- Surrounds a service window in a conveyor's boot, through which a chain take-up slides and is withdrawn sideways. One on each side: 300 a year.
- In mm, x from the tail edge, z above the floor.
- The mild steel wall's opening is 391 x 40.6, centred at x 274.5, z 73.3.
- The take-up block is 38 high, spans x 139 to 192 and stands 12.85 out of the wall. It must move 50 toward the tail and stop after 13 the other way. Its spring and nuts, up to 20 across, follow ahead of it on a rod that ends at x 455.4.
- A spring seat, x 371 to 381, has ears 46 high and 11.4 thick. It is pushed ahead with 260 N.
- A lid closes the window on a gasket 1.6 thick, with sixteen M5 screws in two rows 52.5 apart, pitch 57.5. Two M6 screws 425 apart hold a shield.
- Room inside the shield: 445 long, z 32.5 to 107.5.
- Coolant stands 100 deep outside. Oil must drain inward.

One plate has to guide the block, hold the spring and seal under coolant. I cut it from 12 mm S235, 441 x 66, so that it welds to the wall. With the gasket it makes 13.6 of depth, which leaves the block 0.75 under the lid.

The laser cuts everything that guides. The window is 389 x 38.6, which gives the block 0.3 above and below. Two lugs, 3 high at x 205, stop it after 13 of travel, and the spring and nuts pass through the 32.6 between them. The rod then ends at x 468.4, only 0.6 short of the window's end at 469, so it must not be cut over length. Two notches take the seat's ears. The spring loads them with 260 / (2 x 3.7 x 11.4) = 3 MPa. All of it is open toward the lid, so the take-up comes out sideways.

The screw holes are drilled and tapped afterward, and all are blind. The M5 holes are 8.5 deep and the M6 holes 10, at full width. An ordinary drill's point goes 1.3 and 1.5 deeper, which leaves 2.2 of steel beneath the M5 holes, but only 0.5 beneath the M6 holes. That is too little to rely on, so the M6 holes must be drilled with a flat-ended drill, as drawn, which leaves 2. A through hole would be a leak path below the coolant's level.

The model, in build123d:

```python
"""Pocket frame. Its window guides the take-up block as far as two lugs, holds the spring seat in two notches, and drains into the boot. No screw hole goes through it.
Drawn about its middle, which lies at x 274.5 and 73.3 above the floor: x runs as in the brief, y is upright, and z points out from the wall's outer face, z = 0"""

from math import acos, copysign, cos, degrees, dist, pi, radians, sin, tan
from build123d import *

SIDES = NEAR, FAR = -1, 1
CORNER = 2
INFEED_Z, CROWN_Z, LIP_Z = 140, 1283, 978
TAIL_WALL_X, INFEED_L = 25, 394
INCLINE, DROOP, UNDERCUT = 60, 27, 18.5  # degrees: the rise, the fall past the crown, the lip's lean
LOWER_R, UPPER_R, NOSE_R = 457, 508, 101.6
NOSE_FLAT = 4  # between the two rolled radii
PITCH = 31.75
ROLLER_D = 19.05
LINKS, HEAD_TEETH, TAIL_TEETH, TOOTH_W, TOOTH_H = 152, 15, 8, 8.7, 7.5
RETURN_R = 150
FIRST_PIN = 39
AIR_GAP, INCLINE_GAP = 7, 3.5  # under the infeed and at the sprockets, where a bar's corners swing out; and on the incline, where the work needs the pull
POCKET_X = 52
POCKET_L = 445
POCKET_SCREW = 6
POCKET_SCREWS = POCKET_L - 20
POCKET_FRAME = (POCKET_L - 4, 66)
POCKET_FRAME_T = 12
FRAME_SCREW = 5
FRAME_SCREWS = (57.5, 52.5, 8, 2)
FRAME_TAP, POCKET_TAP = (4.2, 7, 8.5), (5, 8.5, 10)  # blind holes: core, length of thread and of core
WINDOW_L = 389
WINDOW_H = 38.6
STOP_LUG = (8, 3)
AXLE_D = 16
TAIL_HUB_D = 34
TAIL_HUB_L = 19
BLOCK_NOSE = 36
SEAT_X, SEAT_L, SEAT_H, SEAT_PLAY = 371, 10, 46, 0.6
GIVE = 13
HUB_D = 46


class Route:
    """A line of straights and arcs in the side view. A leg is a length, or (radius, degrees turned to the left)."""

    def __init__(self, *legs, start=(0, 0, 0)):
        self.start, self.legs, self.marks = start, legs, [0]
        for leg in legs:
            self.marks.append(self.marks[-1] + (leg[0] * radians(abs(leg[1])) if isinstance(leg, tuple) else leg))
        self.length = self.marks[-1]

    def pose(self, s, rise=0):
        """x, z and heading at s along the line, rise to its left."""
        x, z, heading = self.start
        a = radians(heading)
        for leg, s0, s1 in zip(self.legs, self.marks, self.marks[1:]):
            run = min(s, s1) - s0
            if run <= 0:
                break
            if isinstance(leg, tuple):
                r = copysign(leg[0], leg[1])
                x, z, a = x + r * (sin(a + run / r) - sin(a)), z - r * (cos(a + run / r) - cos(a)), a + run / r
            else:
                x, z = x + run * cos(a), z + run * sin(a)
        return x - rise * sin(a), z + rise * cos(a), degrees(a)

    def point(self, s, rise=0):
        return self.pose(s, rise)[:2]

    def seat(self, s, y=0, rise=0):
        """A place on the line: x along it, z to its left."""
        x, z, heading = self.pose(s, rise)
        return Pos(x, y, z) * Rot(0, -heading, 0)

    def spans(self, s0, s1):
        return [(leg, max(a, s0), min(b, s1)) for leg, a, b in zip(self.legs, self.marks, self.marks[1:]) if min(b, s1) - max(a, s0) > 1e-6]

    def stretch(self, s0, s1):
        """The part from s0 to s1, starting at the origin along x."""
        return Route(*[(leg[0], copysign(degrees((b - a) / leg[0]), leg[1])) if isinstance(leg, tuple) else b - a for leg, a, b in self.spans(s0, s1)])

    def edges(self, s0, s1, rise):
        return [Edge.make_three_point_arc(*(self.point(s, rise) for s in (a, (a + b) / 2, b))) if isinstance(leg, tuple)
                else Edge.make_line(self.point(a, rise), self.point(b, rise)) for leg, a, b in self.spans(s0, s1)]

    def band(self, low, high):
        """The section of a sheet that follows the line between two rises."""
        ends = [Edge.make_line(self.point(s, low), self.point(s, high)) for s in (0, self.length)]
        return Face(Wire(self.edges(0, self.length, low) + self.edges(0, self.length, high) + ends))

    def pins(self, first, pitch, count):
        """Where the pins of a chain lie on a closed line, each one pitch from the last."""
        found = [first]
        for _ in range(count):
            last, s = self.point(found[-1] % self.length), found[-1] + pitch
            for _ in range(6):
                s += pitch - dist(last, self.point(s % self.length))
            found.append(s)
        return found


class Sprocket:
    """The sizes of a sprocket whose rim lies about z = 0. Its teeth stand height above the pins' chord; a hub stands toward +z, hub_l long with the rim."""

    def __init__(self, pitch, roller, teeth, width, height, bore, hub_d=0, hub_l=0):
        self.teeth, self.width, self.bore, self.hub_d, self.ends = teeth, width, bore, hub_d, (-width / 2, (hub_l or width) - width / 2)
        self.pitch_r = pitch / 2 / sin(pi / teeth)
        self.tip_d = round(2 * (self.pitch_r * cos(pi / teeth) + height))
        self.taper_d, self.taper = self.tip_d - 2 * height, width / 8
        # Tooth gaps to ISO 606
        self.seat_r, self.seat_angle, self.flank_r = 0.505 * roller + 0.1, 140 - 90 / teeth, 0.12 * roller * (teeth + 2)

    def gap(self):
        """The three arcs of the gap on +x, three points each, from its -y side: a flank that starts 1 outside the tips, the roller's seat, the other flank."""
        roller, toward = Vector(self.pitch_r, 0), Vector(-1, 0).rotate(Axis.Z, self.seat_angle / 2)
        foot, centre = roller + toward * self.seat_r, roller + toward * (self.seat_r + self.flank_r)
        start, end = (acos((centre.length ** 2 + self.flank_r ** 2 - r * r) / (2 * centre.length * self.flank_r)) for r in (foot.length, self.tip_d / 2 + 1))
        flank = [centre + (foot - centre).rotate(Axis.Z, degrees(start - end) * part) for part in (1, 0.5, 0)]
        other = [Vector(p.X, -p.Y) for p in reversed(flank)]
        return flank, [foot, roller - (self.seat_r, 0), other[0]], other


def taut(loop, a, b, first, pitch, links):
    """The setting between a and b at which a chain of so many links just closes round loop(setting)."""
    def spare(setting):
        line = loop(setting)
        return line.pins(first, pitch, links)[-1] - first - line.length
    while abs(left := spare(b)) > 1e-4:
        a, b = b, b - left * (b - a) / (left - spare(a))
    return b


SLOPE = radians(INCLINE)
INCLINE_L = (CROWN_Z - INFEED_Z - (LOWER_R + UPPER_R) * (1 - cos(SLOPE))) / sin(SLOPE)
TO_NOSE = Route(TAIL_WALL_X + INFEED_L, (LOWER_R, INCLINE), INCLINE_L, (UPPER_R, -INCLINE - DROOP), NOSE_FLAT,
                (NOSE_R, DROOP - 90 - UNDERCUT), start=(0, INFEED_Z, 0))
BED = Route(*TO_NOSE.legs, (TO_NOSE.point(TO_NOSE.length)[1] - LIP_Z) / cos(radians(UNDERCUT)), start=TO_NOSE.start)
_, CURVE_S, INCLINE_S, NECK_S, _, NOSE_S, FACE_S, LIP_S = BED.marks
HEAD_X, HEAD_Z = BED.point(NOSE_S, -NOSE_R)
HEAD_SPROCKET = Sprocket(PITCH, ROLLER_D, HEAD_TEETH, TOOTH_W, TOOTH_H, HUB_D)
TAIL_SPROCKET = Sprocket(PITCH, ROLLER_D, TAIL_TEETH, TOOTH_W, TOOTH_H, AXLE_D, TAIL_HUB_D, TAIL_HUB_L)
HEAD_R, TAIL_R = HEAD_SPROCKET.pitch_r, TAIL_SPROCKET.pitch_r
CHAIN_DEPTH = NOSE_R - HEAD_R
TAIL_Z = INFEED_Z - CHAIN_DEPTH - TAIL_R


def magnet_loop(tail_x):
    drop = HEAD_Z - HEAD_R - (TAIL_Z - TAIL_R)
    sump_x = CURVE_S + (LOWER_R + CHAIN_DEPTH + 2 * TAIL_R) * tan(SLOPE / 2)  # where the return run's straights meet
    setback = RETURN_R * tan(SLOPE / 2)
    lift, crown = AIR_GAP - INCLINE_GAP, radians(INCLINE + DROOP)  # the chains near the bed through the lower curve, and fall away over the crown
    return Route(CURVE_S - tail_x - lift / sin(SLOPE), (LOWER_R + CHAIN_DEPTH, INCLINE), INCLINE_L + lift / tan(SLOPE) - lift / tan(crown),
                 (UPPER_R - CHAIN_DEPTH, -INCLINE - DROOP), NOSE_FLAT + lift / sin(crown),
                 (HEAD_R, DROOP - 180), HEAD_X - sump_x - drop / tan(SLOPE) - setback, (RETURN_R, INCLINE), drop / sin(SLOPE) - 2 * setback,
                 (RETURN_R, -INCLINE), sump_x - setback - tail_x, (TAIL_R, -180), start=(tail_x, TAIL_Z + TAIL_R, 0))


TAIL_X = taut(magnet_loop, 140, 170, FIRST_PIN, PITCH, LINKS)
POCKET_MID = POCKET_X + POCKET_L / 2
FRAME_HOLES, POCKET_HOLES = [(hole.position.X, hole.position.Y) for hole in GridLocations(*FRAME_SCREWS)], [(way * POCKET_SCREWS / 2, 0) for way in SIDES]
STOP_X = TAIL_X + BLOCK_NOSE + GIVE


def turned(*profile):
    """A round piece about z from its half section, (diameter, z) at each corner."""
    with BuildPart() as round_piece:
        with BuildSketch(Plane.XZ):
            Polygon(*[(d / 2, z) for d, z in profile], align=None)
        revolve(axis=Axis.Z)
    return round_piece.part


def blind_tap(d, core, thread_l, core_l):
    """The room of a blind tapped hole, down from z = 0."""
    return turned((0, 0), (d, 0), (d, -thread_l), (core, -thread_l), (core, -core_l), (0, -core_l))


def pocket_frame_blank():
    with BuildPart() as blank:
        with BuildSketch():
            RectangleRounded(*POCKET_FRAME, CORNER)
            RectangleRounded(WINDOW_L, WINDOW_H, CORNER, mode=Mode.SUBTRACT)
            with Locations((SEAT_X + SEAT_L - POCKET_MID, 0)):
                Rectangle(SEAT_L + SEAT_PLAY, SEAT_H + SEAT_PLAY, align=(Align.MAX, Align.CENTER), mode=Mode.SUBTRACT)
            with Locations(*[(STOP_X - POCKET_MID, way * (WINDOW_H - STOP_LUG[1]) / 2) for way in SIDES]):
                Rectangle(*STOP_LUG, align=(Align.MIN, Align.CENTER))
        extrude(amount=POCKET_FRAME_T)
    return blank.part


with BuildPart() as frame:
    add(pocket_frame_blank())
    for holes, d, tap in ((FRAME_HOLES, FRAME_SCREW, FRAME_TAP), (POCKET_HOLES, POCKET_SCREW, POCKET_TAP)):
        with Locations(*[(x, y, POCKET_FRAME_T) for x, y in holes]):
            add(blind_tap(d, *tap), mode=Mode.SUBTRACT)

result = frame.part
```
